The front of a tailstock housing needs a cover that holds the spindle's coolant seal. Distances run forward from the joint face on the housing.

- Housing: 140 mm recess, 3 mm deep; six M8 threads on a 232 mm circle; O-ring groove, 214.4 to 220 mm diameter, round open casting pockets of 146 to 208 mm.
- Lip seal to hold: 150 × 180 × 15 mm, between 4 and 19 mm.
- Spindle flange: 150 mm diameter, its rear face at 5 mm.
- Bearing: the cage and inner ring, up to 121 mm diameter, reach forward to 4 mm. The outer ring, 125 mm in diameter, stands 2 mm out of its seat into the recess and ends 1 mm behind the joint face.
- Rotating faceplate: 250 mm diameter, its back at 25 mm. Its 179 mm collar reaches back to 20 mm and should leave only a narrow gap for chips.
- Coolant and chips outside, grease inside.
- Yearly need: 300.

Two jobs set the shape: holding the seal true to the spindle and closing the open pockets. The ring is C45, turned from a rolled ring, drilled and blackened against the coolant.

It is 250 mm in diameter and 24 mm thick, so it stops 1 mm behind the faceplate. A 139.94 mm spigot, 2.5 mm long, centres it in the housing. The 180 mm seal bore runs on to the front edge, where it surrounds the plate's collar with a 0.5 mm gap.

A wall behind the seal, 4 mm thick outside the spigot, stops it at the right depth and clears the spindle flange by 1 mm. Its 127 mm bore clears the bearing.

The flat rear face covers the pockets and closes the O-ring groove. Screw heads are sunk 12 mm, clear of the turning plate. Their counterbores leave about 2 mm to the rim.

The model, in CadQuery:

```python
"""Seal ring. Its front face is at z = 0 and z runs to the rear; the joint face is at z = 24."""

import cadquery as cq

EDGE, BREAK = 1, 0.5  # chamfers
SPIGOT_PLAY = 0.06  # H7/f6
CLEARANCE = {5: 5.5, 8: 9, 12: 13.5}
COUNTERBORE = {5: 10, 8: 14, 12: 20}
PLATE_D = 250
FRONT_SEAL = (150, 180, 15)
RING_T = 24
RING_BORE, RING_LIP, RING_SPIGOT_D, RING_SPIGOT_L = 127, 4, 140, 2.5
RING_SCREWS = 6
RING_PCD = 232
RING_SINK = 12

seal_d = FRONT_SEAL[1]
spigot_d, length = RING_SPIGOT_D - SPIGOT_PLAY, RING_T + RING_SPIGOT_L
ring = (
    cq.Workplane("XZ")
    .polyline([
        (seal_d / 2 + EDGE, 0),
        (PLATE_D / 2 - BREAK, 0),
        (PLATE_D / 2, BREAK),
        (PLATE_D / 2, RING_T - BREAK),
        (PLATE_D / 2 - BREAK, RING_T),
        (spigot_d / 2, RING_T),
        (spigot_d / 2, length - BREAK),
        (spigot_d / 2 - BREAK, length),
        (RING_BORE / 2, length),
        (RING_BORE / 2, RING_T - RING_LIP),
        (seal_d / 2, RING_T - RING_LIP),
        (seal_d / 2, EDGE),
    ])
    .close()
    .revolve(360, (0, 0, 0), (0, 1, 0))
)
ring = (
    ring.faces("<Z")
    .workplane(origin=(0, 0, 0))
    .polarArray(RING_PCD / 2, 0, 360, RING_SCREWS)
    .cboreHole(CLEARANCE[8], COUNTERBORE[8], RING_SINK)
)

result = ring
```
